Under the guide block of a pneumatic lift, one piece keeps two ball bushings in their bores and carries the lift cylinder. With the cylinder's axis as datum, the block's lower face reaches 63 mm to each side, 19 mm forward and 35 mm back. Bushings of 28 mm, with 16 mm rods moving through them, are at ±46 mm. The block has M4 threads 22 mm behind the axis, at ±36 and ±56 mm. The cylinder stands on the piece with a threaded nose, 20 mm in diameter and 15 mm long, which takes a nut 10 mm high from below; it must be free to shift 0.5 mm until that nut is tight. Raising the load presses the cylinder down with 346 N, lowering it pulls the cylinder up with 402 N, and an absorber strikes from below, 25 mm behind the axis. Yearly need: 300.

One flat plate can do both jobs. Nose and nut leave 5 mm for it, so I take 4 mm mild steel, laser-cut and zinc-plated.

The 402 N press the plate against the block; the 346 N pull it away and decide. Between the inner screws they bend it by 346 / 2 × 36 = 6,200 N mm, or 72 MPa at the nose hole, where 32.5 mm of width remain. The screws sit behind the load, so the plate also pries on its rear edge: 346 × 34.5 / 12.5 = 955 N on four M4 screws.

The nose hole is 21 mm, which gives the 0.5 mm of shift all round. The rod holes are 18 mm: they clear the rods by 1 mm and still cover 5 mm of each bushing's end. Four countersunk M4 screws hold the plate. Its outline follows the block, 0.5 mm short at the back so that it cannot foul what the block is bolted to.

CAD program (CadQuery, mm):

```python
"""Foot retainer."""

import cadquery as cq

CLEAR = {2.5: 2.9, 3: 3.4, 4: 4.5, 5: 5.5, 6: 6.6, 8: 9}


def pair(u, v):
    return [(-u, v), (u, v)]


BLOCK_X = 63
BLOCK_FRONT = -19
BLOCK_BACK = 35
RETAINER_T = 4
ROD_X = 46
ROD_D = 16
RODS = pair(ROD_X, 0)
RETAINER_SCREW = 4
RETAINER_SCREWS = pair(56, 22) + pair(36, 22)
NOSE_D = 20

back = BLOCK_BACK - 0.5
underside = cq.Workplane(cq.Plane(origin=(0, 0, 0), xDir=(-1, 0, 0), normal=(0, 0, -1)))

result = (
    cq.Workplane("XY")
    .moveTo(0, (BLOCK_FRONT + back) / 2)
    .rect(2 * BLOCK_X, back - BLOCK_FRONT)
    .extrude(RETAINER_T)
    .edges("|Z")
    .fillet(1)
    .faces(">Z")
    .workplane(origin=(0, 0, 0))
    .hole(NOSE_D + 1)  # the cylinder lines up with the guide rods before its nut is tightened
    .pushPoints(RODS)
    .hole(ROD_D + 2)
    .copyWorkplane(underside)
    .pushPoints(RETAINER_SCREWS)
    .cskHole(CLEAR[RETAINER_SCREW], 2.24 * RETAINER_SCREW, 90)  # ISO 10642
)
```
